In each of a blower's two silencers, air runs straight through the middle and soft foam surrounds it. We need the part that keeps the foam out of the air stream but lets the sound through to it.

- The air openings at both ends are 50 mm in diameter, on one axis.
- The space between the two end faces is 173.5 mm long.
- The foam has a 52 mm bore and holds the part on the axis.
- Flow is at least 280 m³/h and should meet no step.
- Sound must reach the foam along the whole length.
- The air may be damp, and the machine's metal may reach 110 °C.
- The part comes out when the foam is changed.
- Yearly need: 6,000.

At 280 m³/h the air moves through a 50 mm opening at 0.078 / 0.00196 = 40 m/s, enough to tear at bare foam. A perforated steel tube shields it.

The tube is 52 mm outside and 0.8 mm thick. Its bore of 50.4 mm continues the openings with almost no step, and its outside fits the foam. At 173 mm long it has 0.5 mm of end play, so it can't be crushed when the silencer is clamped.

There are 17 rows of 15 holes, 7 mm in diameter. They open 255 × 38.5 = 9,800 mm², about 35% of the surface. The webs between them are at least 2.6 mm, over three sheet thicknesses, so they don't tear in punching.

Each row would have room for a sixteenth hole. Leaving it out gives a plain strip for the weld.

The sheet is galvanised DX51D against damp air. It is perforated flat on a turret press, then rolled and seam welded.

The model, in CadQuery:

```python
"""Mesh tube."""

import cadquery as cq

CASING_L = 182
CASING_END = 5
CASING_DEPTH = CASING_L - CASING_END
PILOT_H = 4
MESH_R, MESH_T, MESH_L, MESH_HOLE, MESH_GRID = 26, 0.8, CASING_DEPTH - PILOT_H, 7, (16, 17)

across, along = MESH_GRID

tube = cq.Workplane("XY").circle(MESH_R).circle(MESH_R - MESH_T).extrude(MESH_L)

column = (
    cq.Workplane("YZ", origin=(MESH_R - 3, 0, 0))
    .pushPoints([(0, MESH_L * (k + 1) / (along + 1)) for k in range(along)])
    .circle(MESH_HOLE / 2)
    .extrude(6)
)

for k in range(1, across):
    tube = tube.cut(column.rotate((0, 0, 0), (0, 0, 1), k * 360 / across))

result = tube
```
